Each side of our washing frame has a water manifold that needs a floor to stand on, slung between two rails.

The rails are 25 mm profiles with their centrelines 204 mm apart and their undersides level. Slots underneath take M5 nuts anywhere along them. The manifold stands between the rails, its underside level with theirs. Its footprint is 40 mm wide and 110 mm long, the long side parallel to the rails, and it may overhang its floor a little at the ends. Its centreline is 30 mm left of the middle between the rails. Two M5 screws come down through it, 60 mm apart along the rails and 17 mm left of that middle.

Stiff hoses pull on the manifold: allow 100 N in any direction. Water runs over everything. Ten a year.

The tray is a flat plate screwed up against the rails from below, so its top is level with their undersides, as the manifold needs.

It is 230 mm across, which covers both rails, and 90 mm along them. The manifold overhangs 10 mm at each end, well outside its screws.

Four 5.5 mm holes lie on the rails' centrelines, 204 mm apart, in pairs 50 mm apart. Two tapped M5 holes take the manifold's screws directly, so no nuts are needed underneath.

At 5 mm thick, 100 N in mid-span gives 100 × 204 / 4 = 5,100 N mm. With the two M5 holes taken out, the section modulus is 333 mm³, which makes 15 MPa. The thickness also gives the M5 threads their full diameter in depth.

I use 6061 aluminium, laser-cut with 4 mm corners, drilled and tapped in a jig, then anodised against the constant water.

The model, in FreeCAD:

```python
"""Manifold tray."""

import FreeCAD as App
import Part
from FreeCAD import Vector

Z = Vector(0, 0, 1)
CLEARANCE = {3: 3.4, 4: 4.5, 5: 5.5, 6: 6.6, 8: 9, 10: 11}
FRAME_GAUGE = 204
MANIFOLD_BOLTS = [(13, -30), (13, 30)]
LEFT_MANIFOLD = (-30, 648)
TRAY = (230, 90, 5)


def row(count, pitch):
    return [(k - (count - 1) / 2) * pitch for k in range(count)]


def plain(d, points, way, depth):
    return [Part.makeCylinder(d / 2, depth, Vector(*p), way) for p in points]


def clear(m, points, way, depth):
    """Clearance holes for screws of size m."""
    return plain(CLEARANCE[m], points, way, depth)


def tapped(m, points, way, depth):
    """Holes threaded over their whole depth, at the thread's nominal diameter."""
    return plain(m, points, way, depth)


def plate(size, holes, radius=2):
    flat = Part.makeBox(*size, Vector(-size[0] / 2, -size[1] / 2, 0))
    corners = [e for e in flat.Edges if e.BoundBox.ZLength > size[2] / 2]
    return flat.makeFillet(radius, corners).cut(holes)


TRAY_BOLTS = clear(5, [(x, y, 0) for x in row(2, FRAME_GAUGE) for y in (-25, 25)], Z, TRAY[2])
MANIFOLD_TRAY_HOLES = TRAY_BOLTS + tapped(5, [(LEFT_MANIFOLD[0] + x, y, TRAY[2]) for x, y in MANIFOLD_BOLTS], -Z, TRAY[2])

result = plate(TRAY, MANIFOLD_TRAY_HOLES, 4)
Part.show(result)
```
